Datum: centre of the tray's underside; x across the aircraft, z up.
- Hangs between a drone's legs and carries payload and electronics.
- Four leg clamps: outer faces at y = ±81, M3 bolts along y at x = ±120, z = 13. The legs themselves pass beyond x = ±154.
- Payload bracket from below: four M4 at (±15, ±30), 8 kg.
- On top: computer 66 × 110 mm at (−72, −20), M3 from below at (−97, −67) and (−47, 27); video link 70 × 90 mm at (58, −4), M3 at (31, −41) and (85, 33); a taped beacon.
- Below: camera at (120, −30), four M3 at ±16 mm, lead through its middle.
- Computer's 12 mm data plug from below at (−54, −58); its lead comes up again at (36, −62).
- Full thrust lifts at 2.9 g.
- 500 a year, outdoors.

A U of 2 mm sheet, laser-cut and bent twice, gives floor and fixing flanges without a tool. The flanges stand 162 mm apart inside and fit over the clamps' outer faces. At 21 mm high they stiffen the long span and leave 8 mm above the bolts. A length of 290 mm reaches past the camera's screws and stays clear of the legs.

The floor's bending across its width decides the thickness. At 2.86 g half the payload is 112 N, acting 51 mm from a flange. If 100 mm of floor works, less two nut holes, that gives about 96 MPa. 5052-H32 yields near 190 MPa.

The payload's 5.4 mm holes take clinch nuts from above, so the load pulls their heads onto the sheet. The other holes follow the units: 3.4 mm for M3, 14 mm for the data plug, 10 mm and 8 mm for leads. No unit, screw or lead needs a hole at (−72, 55), beside the computer, so the floor stays whole there: a 28 mm hole would save only 3 g and weaken it.

The part in CadQuery (millimetres):

```python
"""Lower tray."""

import cadquery as cq

M3_HOLE = 3.4
LEAD_PORT_D = 8
LEG_Y = 67
CLAMP_HALF = 14
TRAY_T, TRAY_HALF, TRAY_BOLT_X = 2, LEG_Y + CLAMP_HALF, 120
LOWER_Z, LOWER_L, LOWER_FLANGE, LOWER_BOLT = 233, 290, 21, 246
COMPUTER = (-72, -20, 66, 110, 46)
VIDEO = (58, -4, 70, 90, 44)
DATA_PLUG, LEAD_PORT, CAMERA_AT, CAMERA_SCREW = (-54, -58), (36, -62), (120, -30), 16
PAYLOAD_NUTS, PAYLOAD_HOLE = [(x, y) for x in (-15, 15) for y in (-30, 30)], 5.4  # four M4 on 30 x 60, for the payload's bracket
UP = (True, True, False)


def channel(length, half, height, t):
    """A U of sheet along X, 2 x half wide outside, with its floor on the XY plane and bends of radius t inside."""
    outside = cq.Workplane("XY").box(length, 2 * half, height, centered=UP).edges("|X and <Z").fillet(2 * t)
    inside = (
        cq.Workplane("XY", origin=(0, 0, t))
        .box(length, 2 * (half - t), height - t, centered=UP)
        .edges("|X and <Z")
        .fillet(t)
    )
    return outside.cut(inside)


CAMERA_SCREWS = [(CAMERA_AT[0] + x, CAMERA_AT[1] + y) for x in (-CAMERA_SCREW, CAMERA_SCREW) for y in (-CAMERA_SCREW, CAMERA_SCREW)]
UNIT_SCREWS = [(x + dx * (w / 2 - 8), y + dy * (length / 2 - 8)) for x, y, w, length, _ in (COMPUTER, VIDEO) for dx, dy in ((-1, -1), (1, 1))]
LOWER_HOLES = [(*p, M3_HOLE) for p in CAMERA_SCREWS + UNIT_SCREWS] + [(*DATA_PLUG, 14), (*LEAD_PORT, LEAD_PORT_D), (*CAMERA_AT, 10)]  # x, y, d
LOWER_HOLES += [(*p, PAYLOAD_HOLE) for p in PAYLOAD_NUTS]

tray = channel(LOWER_L, TRAY_HALF + TRAY_T, LOWER_FLANGE, TRAY_T)
tray = tray.edges("|Y and >Z").fillet(4)
for x, y, d in LOWER_HOLES:
    tray = tray.cut(cq.Workplane("XY").center(x, y).circle(d / 2).extrude(TRAY_T))
bolts = (
    cq.Workplane("XZ")
    .pushPoints([(x, LOWER_BOLT - LOWER_Z) for x in (-TRAY_BOLT_X, TRAY_BOLT_X)])
    .circle((M3_HOLE + 0.2) / 2)
    .extrude(TRAY_HALF + 5, both=True)
)

result = tray.cut(bolts)
```
